We need a lid for the encoder's room at the back of a servo motor, IP65, 20,000 a year. It closes a machined face, z = 0, on an aluminium housing 70 mm square whose two lower corners are cut away at R6.5 about (±28.5, -28.5).

Right half of the opening's edge, as x/y/corner radius, mirrored to the left: 8.5/27.5/4, 11.5/30.3/3, 23.2/30.3/3.5, 22.5/13.2/7, 30.7/8.8/3, 30.7/-11/3, 24.8/-14.3/4, 24.8/-18/3, 19.5/-23/3, 13.3/-23/6.5, 9.2/-30.7/3.

A rubber seal, 1 mm wide and 2.2 mm high, runs 1.35 mm outside that edge. M3 threads, 7.5 mm deep, lie at (±28.3, 29) and (±29.7, -17.2). Nothing inside comes nearer to the face than 3 mm. There are 24 mm free behind it, and the housing reaches 110 °C.

The lid carries no load, so sealing and looks shape it. I die-cast it in A380, the family of metal it sits on, so both grow alike and the seal isn't dragged sideways. Holes and seal groove come straight from the die; only the joint face and the lip are turned.

The groove is 1.7 mm deep, which squeezes the 2.2 mm seal by 0.5 mm, or 23%. Its walls lean 5° for release, from 1.4 mm wide at the floor to 1.7 mm at the face.

A lip 54 mm across and 2 mm high enters the opening and places the lid. It passes the nearest corners of the edge with about 0.3 mm.

Outside it is a shallow dome, 8.5 mm high, with 2.5 mm of wall at the crown. Four round recesses give the M3 heads flat seats 3.8 mm above the joint, so M3 x 10 screws reach 6.2 mm into the housing, within the 7.5 mm of thread. The upper two screws set that height: there the dome falls below the seats only about 0.5 mm outside the head's rim. With seats at 4 mm it would do so 0.45 mm inside the rim, which would hang free by up to 0.1 mm.

CAD program (CadQuery, mm):

```python
"""Rear cover. z = 0 is the joint face; Z points into the housing, so the outside lies at negative z. Y is up."""

import math
import cadquery as cq

FRAME = 70
HALF = FRAME / 2
BODY_LENGTH = 154
JOINT_Z = -106                      # front housing to rear housing
REAR_LENGTH = 39.5
COVER_Z = JOINT_Z - REAR_LENGTH
COVER_HEIGHT = BODY_LENGTH + COVER_Z
SIDE_DRAFT = 0.8                    # the sides lean in from Y = 0, as the housing's do
FLAT_HALF = 10.5                    # the sides are crowned beyond this band
SIDE_CROWN = (34, 21.5)
TOP_CROWN = (21.5, 34.6)
CORNER = (31.6, 34.1)
EDGE_R = 0.8
RECESS_AT = 28.5                    # the two lower corners are cut away about this point, as on the housing
RECESS_R = 6.5
RECESS_DRAFT = 5
STOCK = 0.5                         # machining stock on the castings
LEAD_IN = 0.5
ROOM = [(8.5, 27.5, 4), (11.5, 30.3, 3), (23.2, 30.3, 3.5), (22.5, 13.2, 7), (30.7, 8.8, 3), (30.7, -11, 3), (24.8, -14.3, 4), (24.8, -18, 3),
        (19.5, -23, 3), (13.3, -23, 6.5), (9.2, -30.7, 3)]   # right half: corners and their radii
LOBE = (29.7, 17.2)                 # screws lie in the lobes beside the recesses
DOME_R = 206
COVER_WALL = 2.5
COVER_DRAFT = 2
COVER_SCREWS = [(s * x, y) for x, y in ((28.3, 29), (LOBE[0], -LOBE[1])) for s in (-1, 1)]
COVER_HOLE_D = 3.6                  # cored, so ISO 273 coarse
COVER_SEAT_Z = -3.8                 # at -4 the dome would fall away under the rims of the upper screw heads
COVER_SEAT_R = 6.5
LIP = (50, 54, 2)                   # bore, outside, height: it centres on the nearest corners of the room's edge
SEAL_AT = 1.35                      # from the edge of the room
SEAL_GROOVE = (1.6, 1.7)            # width, depth
GROOVE_DRAFT = 5


def tan(degrees):
    return math.tan(math.radians(degrees))


def polar(radius, degrees, centre):
    return centre[0] + radius * math.cos(math.radians(degrees)), centre[1] + radius * math.sin(math.radians(degrees))


def cone(bottom_radius, top_radius, height, z):
    """A cone about Z that stands on height z."""
    return cq.Solid.makeCone(bottom_radius, top_radius, height, cq.Vector(0, 0, z), cq.Vector(0, 0, 1))


def dome(radius):
    """A ball about the dome's centre, its poles well away from the cover."""
    return cq.Workplane("XZ", origin=(0, 0, DOME_R - COVER_HEIGHT)).sphere(radius)


def at_screws(shape):
    return cq.Workplane("XY").pushPoints(COVER_SCREWS).eachpoint(lambda loc: shape.moved(loc), True)


def crowned_square():
    """Section of the housings before the corner recesses are taken out."""
    band = HALF - FLAT_HALF * tan(SIDE_DRAFT)
    (sx, sy), (cx, cy), (tx, ty) = SIDE_CROWN, CORNER, TOP_CROWN
    return (
        cq.Workplane("XY")
        .moveTo(HALF, 0)
        .lineTo(band, FLAT_HALF)
        .threePointArc((sx, sy), (cx, cy))
        .threePointArc((tx, ty), (FLAT_HALF, HALF))
        .lineTo(-FLAT_HALF, HALF)
        .threePointArc((-tx, ty), (-cx, cy))
        .threePointArc((-sx, sy), (-band, FLAT_HALF))
        .lineTo(-HALF, 0)
        .lineTo(-band, -FLAT_HALF)
        .threePointArc((-sx, -sy), (-cx, -cy))
        .threePointArc((-tx, -ty), (-FLAT_HALF, -HALF))
        .lineTo(FLAT_HALF, -HALF)
        .threePointArc((tx, -ty), (cx, -cy))
        .threePointArc((sx, -sy), (band, -FLAT_HALF))
        .close()
        .val()
    )


def recess_section(radius, angle):
    """A corner recess: a round root between two drafted walls."""
    centre = (RECESS_AT, RECESS_AT)
    upper, lower = polar(radius, 180 + RECESS_DRAFT, centre), polar(radius, 270 - RECESS_DRAFT, centre)
    return (
        cq.Workplane("XY")
        .moveTo(*upper)
        .threePointArc(polar(radius, 225, centre), lower)
        .lineTo(*polar(16, -RECESS_DRAFT, lower))
        .lineTo(RECESS_AT + 16, RECESS_AT + 16)
        .lineTo(*polar(16, 90 + RECESS_DRAFT, upper))
        .close()
        .val()
        .rotate(cq.Vector(0, 0, 0), cq.Vector(0, 0, 1), angle)
    )


def rear_section():
    """Section of the rear housing and the cover: only the lower recesses run on to the end."""
    return (
        cq.Sketch()
        .face(crowned_square())
        .face(recess_section(RECESS_R, 180), mode="s")
        .face(recess_section(RECESS_R, 270), mode="s")
        .vertices()
        .filter(lambda v: min(abs(v.X), abs(v.Y)) > FLAT_HALF + 1 and max(abs(v.X), abs(v.Y)) > HALF - 2)
        .fillet(EDGE_R)
        .reset()
    )


def room_outline(grow):
    """Outline of the encoder's room at the cover joint; the seal follows it."""
    corners = ROOM + [(-x, y, r) for x, y, r in reversed(ROOM)]
    points = [cq.Vector(x, y, 0) for x, y, _ in reversed(corners)]
    outline = cq.Face.makeFromWires(cq.Wire.makePolygon(points, close=True))
    for x, y, radius in corners:
        corner = min(outline.Vertices(), key=lambda v: math.hypot(v.X - x, v.Y - y))
        outline = outline.fillet2D(radius, [corner])
    return cq.Sketch().face(outline.outerWire().offset2D(grow)[0])


def cover_outside():
    """The solid outer form of the cover: a dome with four screw seats."""
    return (
        cq.Workplane("XY", origin=(0, 0, STOCK))
        .placeSketch(rear_section())
        .extrude(-(COVER_HEIGHT + 1), taper=COVER_DRAFT)
        .intersect(dome(DOME_R))
        .cut(at_screws(cone(COVER_SEAT_R + 0.6, COVER_SEAT_R - 0.2, 4, COVER_SEAT_Z - 4)))
    )


def cover_casting():
    """The cover as it leaves the die."""
    bore, outside, high = LIP
    hollow = (
        cq.Workplane(obj=cone(bore / 2 - 0.7, bore / 2, COVER_HEIGHT + high + STOCK, -COVER_HEIGHT))
        .intersect(dome(DOME_R - COVER_WALL))
        .edges("<Z")
        .fillet(1.5)
    )

    width, depth = SEAL_GROOVE
    groove_height = depth + 2 * STOCK
    island = (
        cq.Workplane("XY", origin=(0, 0, -depth))
        .placeSketch(room_outline(SEAL_AT - width / 2 + 0.1))
        .extrude(groove_height, taper=GROOVE_DRAFT)
    )
    groove = (
        cq.Workplane("XY", origin=(0, 0, 2 * STOCK))
        .placeSketch(room_outline(SEAL_AT + width / 2 - 0.1 + groove_height * tan(GROOVE_DRAFT)))
        .extrude(-groove_height, taper=GROOVE_DRAFT)
        .cut(island)
    )

    return (
        cover_outside()
        .union(cq.Workplane(obj=cone(outside / 2 + STOCK, outside / 2 + STOCK / 2, high + STOCK, 0)))
        .cut(hollow)
        .cut(groove)
        .cut(at_screws(cone(COVER_HOLE_D / 2 + 0.3, COVER_HOLE_D / 2, STOCK - COVER_SEAT_Z, COVER_SEAT_Z)))
    )


lip, high = LIP[1] / 2, LIP[2]
machined = (
    cq.Workplane("XZ")
    .moveTo(FRAME, 0)
    .lineTo(lip, 0)
    .lineTo(lip, high - LEAD_IN)
    .lineTo(lip - LEAD_IN, high)
    .lineTo(0, high)
    .lineTo(0, 2 * high)
    .lineTo(FRAME, 2 * high)
    .close()
    .revolve(360, (0, 0, 0), (0, 1, 0))
)

result = cover_casting().cut(machined)
```
